Centre of a small rotating brush that sweeps dirt from skirting boards into a robot's path.

Datum: the shoulder of the drive spindle, which points down.
- Below the shoulder the spindle is 4.8 mm square, tapering to 4.7 mm square at its tip, and 4.7 mm long. A 2.2 x 9.5 mm screw, head 4.2 x 1.8 mm, enters its end from below.
- The floor is 13.3 mm below. Keep 3 mm clear of it.
- A felt washer, 20 mm across, lies 0.2 mm above the shoulder. Don't rub on it.
- Holds four nylon tufts, 3 mm across, each folded round a staple. Tips sweep a radius of 79 mm, and unbent they should reach 10 mm below the floor line.
- 166 rpm; 0.032 N m running, 0.15 N m when hair stalls it.
- Replaced by the owner. 200,000 a year.

Stapled tufts need a plastic that gives without cracking, so the hub is polypropylene. It is moulded, then drilled for the tufts, since four sloping holes would need four slides in the mould.

- The hub is 26 mm across and 9.3 mm high, which leaves 4 mm to the floor.
- The holes droop 15 degrees from a point 11.4 mm above the floor. At 79 mm they fall 21 mm, so the free tips lie 10 mm under it.
- Each hole has about 9 mm of depth in an arm 5.6 mm wide. Between the arms the back is hollowed, which leaves a rim of 2.2 mm and a floor of 3.4 mm. The walls are still uneven: the arms are moulded solid, so they set the cooling time and may sink. The flutes end 1.9 mm above the underside, which leaves 1.5 mm between them and the hollows; flutes 2.9 mm high would leave only 0.5 mm.
- The socket is 4.92 mm square at its mouth, 4.82 mm at its floor, and 4.7 mm deep; it tapers with the spindle. A stall of 0.15 N m presses its faces with about 3 MPa.
- The screw's head lies 3 mm deep in a recess, off the floor.
- Eight flutes run round the lower edge.

CAD program (OpenSCAD, mm):

```openscad
// Side hub. The origin is on the axis at the hub's underside, 4 mm above the floor, with z up; the spindle's shoulder is at z = 9.3.

$fn = 96;

DRAFT = 0.6;
LEAD = 0.4;
CLEAR = 2.5;  // for a 2.2 tapping screw
HUB_R = 13;
HUB_H = 9.3;
TUFT_Z = 7.4;
TUFT_DROOP = 15;
TUFT_D = 3;
SIDE_SQUARE = 4.8;
TUFT_ROOT = 4.5;
EPS = 0.01;

// Pockets are true to size at start; their sides lean in by the draft.
module round_pocket(diameter, start, end, draft = DRAFT) {
    depth = abs(end - start);
    translate([0, 0, start])
        mirror([0, 0, end < start ? 1 : 0])
            translate([0, 0, -EPS])
                cylinder(h = depth + EPS,
                         r1 = diameter / 2 + EPS * tan(draft),
                         r2 = diameter / 2 - depth * tan(draft));
}

module square_pocket(size, start, end, draft = DRAFT) {
    depth = abs(end - start);
    mouth = size + 2 * EPS * tan(draft);
    translate([0, 0, start])
        mirror([0, 0, end < start ? 1 : 0])
            translate([0, 0, -EPS])
                linear_extrude(height = depth + EPS, scale = (size - 2 * depth * tan(draft)) / mouth)
                    square(mouth, center = true);
}

module body() {
    foot_r = HUB_R - 2.6;
    round_r = 1.5;
    slope = atan2(2.6, 1.4);  // of the side above the foot
    steps = 16;
    rotate_extrude()
        polygon(concat(
            [[0, 0]],
            [for (i = [0 : steps])
                let (a = -90 + slope * i / steps)
                [foot_r - round_r * tan(slope / 2) + round_r * cos(a), round_r + round_r * sin(a)]],
            [[HUB_R - 1.2, 2.6], [HUB_R - 0.2, 3.6], [HUB_R, HUB_H], [0, HUB_H]]
        ));
}

// Four hollows around the core, with a cross of ribs between them.
module hollows(floor_z = 3.4, draft = 3) {
    core_r = 9.6 / 2;
    rib = 2.8;  // half the width
    low = floor_z - 1;
    high = HUB_H + 1;
    wider = (HUB_H - low) * tan(draft);
    narrower = (high - HUB_H) * tan(draft);
    difference() {
        round_pocket(2 * HUB_R - 4.4, HUB_H, floor_z, draft);
        translate([0, 0, low])
            cylinder(h = high - low, r1 = core_r + wider, r2 = core_r - narrower);
        for (a = [0, 90])
            rotate([0, 0, a])
                rotate([90, 0, 0])
                    linear_extrude(height = 30, center = true)
                        polygon([
                            [-rib - wider, low], [rib + wider, low],
                            [rib - narrower, high], [-rib + narrower, high]
                        ]);
    }
}

// A tuft runs along +x from the brush's axis, and droops so far that the floor bends its tip up by 10.
module tuft_holes() {
    for (k = [0 : 3])
        rotate([0, 0, 90 * k])
            translate([0, 0, TUFT_Z])
                rotate([0, TUFT_DROOP, 0])
                    translate([TUFT_ROOT, 0, 0])
                        rotate([0, 90, 0])
                            cylinder(h = HUB_R + 2 - TUFT_ROOT, d = TUFT_D);
}

difference() {
    body();
    for (k = [0 : 7])
        rotate([0, 0, 22.5 + 45 * k])
            translate([HUB_R + 1.3, 0, 0])
                round_pocket(2 * 4.2, -0.1, 1.9, 8);  // leaves 1.5 under the hollows
    hollows();
    round_pocket(8, 0, 3, 20);
    round_pocket(CLEAR, 2.5, 5, 0);
    square_pocket(SIDE_SQUARE + 0.12, HUB_H, 4.6);
    // The chamfer at the mouth of the bore.
    square_pocket(SIDE_SQUARE + 0.12 + 2 * LEAD, HUB_H, HUB_H - LEAD - 0.1, 45);
    tuft_holes();
}
```
